Each of the two floats in a pool robot's handle is a thin shell round a foam core, open at its outer end, and needs an end piece there: 80,000 a year. The mouth lies 3 mm inside a closed outline through (0, 0), (±17, 0.8), (±70, 58), (±48, 86) and (0, 90) mm, with the widest corners rounded by 22 mm. Measured outward from the mouth, the foam stands out by 22 mm, about 5 mm inside the outline and between heights 33 and 76 mm; the handle's housing surrounds the first 13 mm and a leg cover the end from 13 to 31 mm. The walls of both reach 2.5 mm inside the outline and stop at a height of about 81 mm, which leaves the float's top open. The cover's opening narrows outward, to 8.5 mm inside the outline, to hold the piece in. Water fills the float, so there is no pressure, only knocks against pool walls and sunlight.

With no pressure to seal against, the cap needs neither glue nor screws. It butts against the shell's mouth, the foam core lines the two up, and the leg cover traps it.

It is an ASA cup with 2 mm walls (up to 2.8 mm near the end), 32.5 mm deep. The sides run almost straight for 21 mm and then slope in by 6 mm over the next 9 mm. That shoulder lies 0.3 mm inside the lip of the cover's narrowing opening, which stops the cap once it has moved out by about 0.5 mm. The end stands 1.5 mm proud of the cover and is bevelled once more, so a knock meets a blunt edge.

Inside, the wall leaves the foam about 0.1 mm along both sides, and more above and below. A finger hollow is sunk into the top. The whole shape draws in one direction, so a two-plate mould parted at the mouth makes it.

CAD program (CadQuery, mm):

```python
"""Float cap. The brief's height 0 is y = 170 here; z runs outward, with the mouth at z = 188."""

import math
import cadquery as cq

WALL = 2.5
THIN = 2.0
LEG_SEAM = 201
LEG_OUT = 219
LEG_Y = 17
NECK = 170
RIM = 251
FLOAT_SEAM = 188


def slope(degrees):
    return math.tan(math.radians(degrees))


def paired(*half):
    """Points on the positive side, followed by their mirror images."""
    return *half, *((-p[0], *p[1:]) for p in reversed(half) if p[0])


def outline(points, level, inset):
    """An anticlockwise convex polygon through (u, v) or, with a rounded corner, (u, v, radius), after the inset."""
    path = cq.Workplane("XY", origin=(0, 0, level))
    for k, point in enumerate(points):
        before, here, after = (cq.Vector(*p[:2]) for p in (points[k - 1], point, points[(k + 1) % len(points)]))
        a, b = (here - before).normalized(), (after - here).normalized()
        mitre = cq.Vector(-a.y - b.y, a.x + b.x) * (1 / (1 + a.dot(b)))
        radius = max(point[2] - inset, 0.3) if len(point) > 2 else 0
        center = here + mitre * (inset + radius)
        start = center + cq.Vector(a.y, -a.x) * radius
        path = path.lineTo(start.x, start.y) if k else path.moveTo(start.x, start.y)
        if radius:
            middle = center - mitre.normalized() * radius
            end = center + cq.Vector(b.y, -b.x) * radius
            path = path.threePointArc((middle.x, middle.y), (end.x, end.y))
    return path.close().val()


def stepped(points, levels):
    """The outline grown through (level, inset) pairs, for drafts and chamfers."""
    wires = [outline(points, level, inset) for level, inset in levels]
    return cq.Workplane(obj=cq.Solid.makeLoft(wires, True))


FLOAT_HALF = ((LEG_Y, NECK + 0.8), (70, RIM - 23, 22), (48, RIM + 5, 6), (0, RIM + 9, 200))
HOUSING = ((0, NECK), *paired(*FLOAT_HALF))
FLOAT_GAP = WALL + 0.3


def cap_body(inset):
    """The float's outer end, which the leg cover closes round."""
    drop = max(inset - FLOAT_GAP, 0)
    levels = (
        (FLOAT_SEAM, inset + 0.15),
        (LEG_SEAM + 8.3 - 0.4 * drop, inset + 0.4),
        (LEG_OUT - 0.5 - drop, inset + 6.4),
        (LEG_OUT + 1.5 - drop, inset + 11 - 0.6 * drop),
    )
    return stepped(HOUSING, levels)


def dimple(wall=0):
    """The finger hollow at each end of a float's top."""
    hollow = paired((9, RIM - 2, 5), (21, RIM + 14))
    start, end = LEG_OUT + 3, LEG_OUT - 22 - wall
    return stepped(hollow, ((start, -wall), (end, -wall + (start - end) * slope(4))))


def cap_room():
    return cap_body(FLOAT_GAP + THIN).cut(dimple(THIN))


def make_float_cap():
    return cap_body(FLOAT_GAP).cut(dimple()).cut(cap_room())


result = make_float_cap()
```
